- First gear between a small motor and the screw that moves a pipette's plunger.
- Mating gear: 19 teeth, module 0.4, 20°, 4 mm wide, its axis 11.6 mm from the motor's.
- Along the axis, from the motor's face: its mounting plate ends at 3 mm, the heads of the motor's two screws, 5 mm either side of the axis, end at 5 mm, the mating teeth lie from 6 to 10 mm, and a fixed body begins at 10.5 mm.
- Motor shaft: 3 mm, plain round, ending at 10 mm.
- An identical drive stands 18 mm to the side. Midway between them a third faces the other way and moves up and down on its own; the nearest edge of its body passes 8.5 mm from this gear's axis.
- Torque 0.02 N m at up to 1,800 rpm, reversing often. Play here becomes volume error.
- The gear stays on its motor for life.
- Yearly need: 240.

The centre distance fixes the count: 2 x 11.6 / 0.4 = 58 teeth, less 19, leaves 39. The tip circle is 16.4 mm, so two neighbouring drives clear each other by 1.6 mm, and the teeth clear the body between them by 0.3 mm.

A hub with a set screw would need a flat that the shaft lacks, and there is only 0.5 mm beyond the teeth and 1 mm before them, up to the motor's screw heads. I leave the gear a plain disc, 4 mm wide like its mate, and bond it on. It covers those screws, so the motor is screwed to its plate first. The bore is 3.03 mm, which leaves a thin, even film for retaining compound. At 0.02 N m the film carries 13 N over 38 mm², or 0.35 MPa.

Brass hobs cleanly at this small module. I thin the teeth by only 0.03 mm for backlash, since the drive reverses with every stroke.

CAD program (build123d, mm):

```python
"""Motor gear, about z. The middle of its width lies on z = 0, 8 mm from the motor's face."""

import math
from dataclasses import dataclass
from functools import cache
from build123d import *

Z = Vector(0, 0, 1)
CUT = Mode.SUBTRACT
FINE_BOND = 0.03


@dataclass(frozen=True)
class Motor:
    """A bought motor: its face lies on z = 0, and its shaft points to +z."""
    sold_as: str
    grams: float
    d: float
    length: float
    pilot: tuple
    shaft: tuple
    screw: float = 0  # tapped holes in the face, or in the back if it stands on that
    holes: tuple = ()
    square: bool = False
    stands: bool = False
    flange: float = 0  # the length of a flange with plain holes
    flat: float = 0  # the depth of the shaft's flat or keyway, on +x

    def tapped_span(self):
        deep = 2 * self.screw
        return (-self.length, deep - self.length) if self.stands else (0, -deep)


def middle(span):
    return (span[0] + span[1]) / 2


def about(centre, size):
    return centre - size / 2, centre + size / 2


def pointing(at, way):
    return Plane(Vector(at), z_dir=way).location


FACE_HOLES = ((-5, 0), (5, 0))
GEAR_MODULE = 0.4
MOTOR_GEAR_TEETH = 39
GEAR_H = (262.5, 266.5)  # heights in the pipetting head; only their difference, the gear's width, counts here
PLUNGER_MOTOR = Motor("gear motor 16 mm, 24 V 6 W, planetary 4.4:1, 0.02 N m, 1800 rpm, with index encoder", 48, 16, 50, (6, 1), (3, 10), 2, FACE_HOLES)


def spot(axis, a, b, level):
    return Vector({"x": (level, a, b), "y": (a, level, b), "z": (a, b, level)}[axis])


def rounds(axis, centres, d, span, mode=Mode.ADD):
    with Locations(*[pointing(spot(axis, a, b, middle(span)), spot(axis, 0, 0, 1)) for a, b in centres]):
        Cylinder(d / 2, abs(span[1] - span[0]), mode=mode)


def holes(axis, centres, d, span):
    rounds(axis, centres, d, span, CUT)


def teeth(module, count, span, backlash):
    """An involute spur gear about z, 20 degrees, with a tooth on +x."""
    pitch, pressure = module * count / 2, math.radians(20)
    base, tip, root = pitch * math.cos(pressure), pitch + module, pitch - 1.25 * module
    involute = lambda angle: math.tan(angle) - angle
    half = lambda r: (math.pi * module / 2 - backlash) / (2 * pitch) + involute(pressure) - involute(math.acos(min(1, base / r)))
    at = lambda r, angle: Vector(r * math.cos(angle), r * math.sin(angle), span[0])
    radii, edges = (max(base, root), pitch + module / 4, tip), []
    for k in range(count):
        a, step = 2 * math.pi * k / count, 2 * math.pi / count
        for side in (-1, 1):
            edges.append(Edge.make_three_point_arc(*[at(r, a + side * half(r)) for r in radii]))
            if root < base:
                edges.append(Edge.make_line(at(root, a + side * half(root)), at(base, a + side * half(base))))
        edges.append(Edge.make_line(at(tip, a - half(tip)), at(tip, a + half(tip))))
        edges.append(Edge.make_line(at(root, a + half(root)), at(root, a + step - half(root))))
    extrude(Face(Wire(edges)), amount=span[1] - span[0], dir=Z)


def gear(module, count, width, bore, hub=(0, 0), screw=None):
    with BuildPart() as piece:
        teeth(module, count, about(0, width), 0.08 * module)
        if hub[1]:
            rounds("z", [(0, 0)], hub[0], (width / 2, width / 2 + hub[1]))
        holes("z", [(0, 0)], bore, (-width / 2, width / 2 + hub[1]))
        if screw:
            holes("x", [(0, screw.z)], screw.d, (0, hub[0]))
    return piece.part


@cache
def make_motor_gear():
    return gear(GEAR_MODULE, MOTOR_GEAR_TEETH, GEAR_H[1] - GEAR_H[0], PLUNGER_MOTOR.shaft[0] + FINE_BOND)


result = make_motor_gear()
```
